A gearbox shaft and a drive shaft meet end to end in a robot's tool-turning axis, and one part must couple them.

1. Both shafts are Ø16 with a 2 mm gap between their ends.
2. Each has a parallel key, 5 × 5 × 20 mm with round ends, seated 3 mm deep and centred 14 mm from the shaft's end. The two keys are in line.
3. Torque: 22 Nm continuous, 60 Nm peak, reversing at every pick, with no play allowed.
4. The gearbox end turns inside a Ø50 bore, which covers the coupling's last 6 mm. The next 16 mm turn in a Ø60 hole in the robot's base plate.
5. It is fitted and removed with a hex key, while the gearbox is out of that plate. Dry indoor air.
6. Forty are needed a year.

Keys alone would rattle at each reversal, so the coupling both keys and clamps. It is a C45 bush, Ø40 × 60 mm, turned and reamed to Ø16. Each shaft enters 29 mm, which takes in its whole key.

One keyway is broached through the full length for both keys. At 60 Nm a key carries 60/0.008 = 7.5 kN on 15 × 2 mm, or 250 MPa if the clamp took nothing; at 22 Nm it is 92 MPa. 6061 aluminium yields at about 275 MPa, too close for a reversing load, so the bush is of steel.

A 2 mm slit opens the side opposite the keyway. Four M5 screws cross it, 11 and 23 mm from each end, so each shaft has two of its own. The screw heads sit in counterbores and reach about Ø42, clear of the Ø50 bore. With M5 × 20 screws, 12 mm of thread engages beyond the slit. The bush is blackened against rust.

The peak torque is what takes two screws per shaft. A class 12.9 M5 screw tightened to 10 Nm pulls with about 12 kN. Levered about the web behind the keyway, it presses the bush on the shaft with 12 × 28/15 = 22 kN, and at a friction of 0.12 that grips 0.12 × 22 kN × 16 mm = 42 Nm. This covers the 22 Nm but is 18 Nm short of the 60 Nm, so with one screw per shaft the peaks would shift the key in its keyway. Two grip 84 Nm, which holds the peaks with 24 Nm to spare.

The part in CadQuery (millimetres):

```python
"""Clamp bush."""

import cadquery as cq

CLEAR = {3: 3.4, 4: 4.5, 5: 5.5, 6: 6.6, 8: 9, 10: 11, 12: 13.5, 16: 18, 20: 22}
LEAD = 0.5  # lead-in chamfer
GEAR_KEY = dict(shaft=16, width=5, length=20, seat=3)
KEY_CLEAR = 0.3  # over a key's back
GEAR_SHAFT = 16
BUSH_D = 40
BUSH_L = 60
BUSH_SLIT = 2
BUSH_SCREW_X = 13
BUSH_SCREWS = (11, 23, 37, 49)  # two per shaft: one would slip at the peak torque
BUSH_SEAT = 7


def drilled(y, d, depth):
    return (
        cq.Workplane("XZ", origin=(0, y, 0))
        .pushPoints([(BUSH_SCREW_X, z) for z in BUSH_SCREWS])
        .circle(d / 2)
        .extrude(depth)
    )


def keyway_depth(key):
    """From the axis."""
    return key["shaft"] / 2 - key["seat"] + key["width"] + KEY_CLEAR


def keyway(key, length):
    depth = keyway_depth(key)
    return cq.Workplane("XY", origin=(-depth, 0, 0)).box(depth, key["width"], length, centered=(False, True, False))


bush = (
    cq.Workplane("XY")
    .circle(BUSH_D / 2)
    .extrude(BUSH_L)
    .edges("%CIRCLE")
    .chamfer(1)
    .faces(">Z")
    .workplane(origin=(0, 0, BUSH_L))
    .hole(GEAR_SHAFT)
    .edges(cq.selectors.RadiusNthSelector(0))
    .chamfer(LEAD)
)
slit = cq.Workplane("XY").box(BUSH_D, BUSH_SLIT, BUSH_L, centered=(False, True, False))

result = (
    bush.cut(keyway(GEAR_KEY, BUSH_L))
    .cut(slit)
    .cut(drilled(BUSH_D / 2, 9, BUSH_D / 2 - BUSH_SEAT))
    .cut(drilled(BUSH_SEAT, CLEAR[5], BUSH_SEAT))
    .cut(drilled(0, 5, BUSH_D / 2))
)
```
